Users choose one of six filters with a knob on top of a cabinet, wearing gloves. The knob must click into each position, 60 degrees apart, and show which one is set. Yearly need: 300.

Datum is the knob's underside, which runs 1 mm above a fixed plate.

- Shaft: 9.94 mm up to a shoulder at height 3, then 7.96 mm for another 15 mm, with a flat 3 mm from the axis between heights 7 and 15, facing the index in position one. A retaining clip round it, 16 mm across, reaches height 1.
- Detent: a sprung 6 mm ball in the plate, 25 mm to the left. In each position its centre should rest 2.24 mm below the underside.
- Index: a line on the plate, 34 to 40 mm in front of the axis.
- Neighbour: a taller lens body begins 51 mm to the right.

Passing a click takes up to 300 N mm, and the hand should need no more than 30 N.

The knob has two jobs at two diameters, so it is turned in two steps from 6061 aluminium and anodised black.

The lower skirt, 66 mm across, carries the detent and the markings. Six 4 mm holes underneath, on a 25 mm radius, let the 6 mm ball sink 0.76 mm and rest on their rims; at 3 mm deep they never touch its tip. One to six grooves on the skirt's edge name each position. They pass just inside the index line and need no paint.

The grip above is 45 mm across and 30 mm tall. At 300 N mm the fingers push with 300 / 22.5 = 13 N. It leaves 28.5 mm to the lens body for a gloved finger, where a grip as wide as the skirt would leave 18.

A 26 mm recess, 3 mm deep, clears the clip and lets the 8 mm bore seat on the shaft's shoulder. The M5 set screw lies deep in the skirt at height 11, in the middle of the flat.

The part in OpenSCAD (millimetres):

```openscad
// Selector knob.

$fn = 96;

CLEAR_M5 = 5.5;
POSITIONS = 6;
SKIRT_D = 66;
SKIRT_H = 24;
GRIP_D = 45;
KNOB_H = 54;
TICK = [2, 7];
TICK_DEPTH = 0.3;
TICK_STEP = 5;
TICK_ANGLES = [for (i = [0 : POSITIONS - 1], k = [0 : i])
    90 + 360 / POSITIONS * i + TICK_STEP * (k - i / 2)];  // one to six ticks name the position
TICK_R = (SKIRT_D + TICK[0]) / 2 - TICK_DEPTH;
STUB_D = 8;
STUB_L = 15;
SET_SCREW_Z = 11;
SET_SCREW_SUNK = 17;
RECESS = [26, 3];
DETENT_R = 25;
DETENT_HOLE = 4;
DETENT_DEPTH = 3;
KNOB_BORE = RECESS[1] + STUB_L + 2;
KNOB_PROFILE = [
    [GRIP_D / 2 - 2, KNOB_H], [GRIP_D / 2, KNOB_H - 2],
    [GRIP_D / 2, SKIRT_H], [SKIRT_D / 2 - 1, SKIRT_H],
    [SKIRT_D / 2, SKIRT_H - 1], [SKIRT_D / 2, 0.5], [SKIRT_D / 2 - 0.5, 0]
];
eps = 0.01;

// A blind hole of diameter d, open at z = 0.
module bore(d, depth) {
    translate([0, 0, -eps])
        cylinder(d = d, h = depth + eps);
}

difference() {
    rotate_extrude($fn = 360)
        polygon(concat([[0, 0], [0, KNOB_H]], KNOB_PROFILE));

    bore(RECESS[0], RECESS[1]);
    bore(STUB_D, KNOB_BORE);

    for (i = [0 : POSITIONS - 1])
        rotate([0, 0, 360 / POSITIONS * i])
            translate([DETENT_R, 0, 0])
                bore(DETENT_HOLE, DETENT_DEPTH);

    for (angle = TICK_ANGLES)
        rotate([0, 0, angle])
            translate([TICK_R, 0, 0])
                bore(TICK[0], TICK[1]);

    translate([0, SKIRT_D / 2, SET_SCREW_Z])
        rotate([90, 0, 0]) {
            bore(5, SKIRT_D / 2);  // M5
            bore(CLEAR_M5, SET_SCREW_SUNK);
        }
}
```
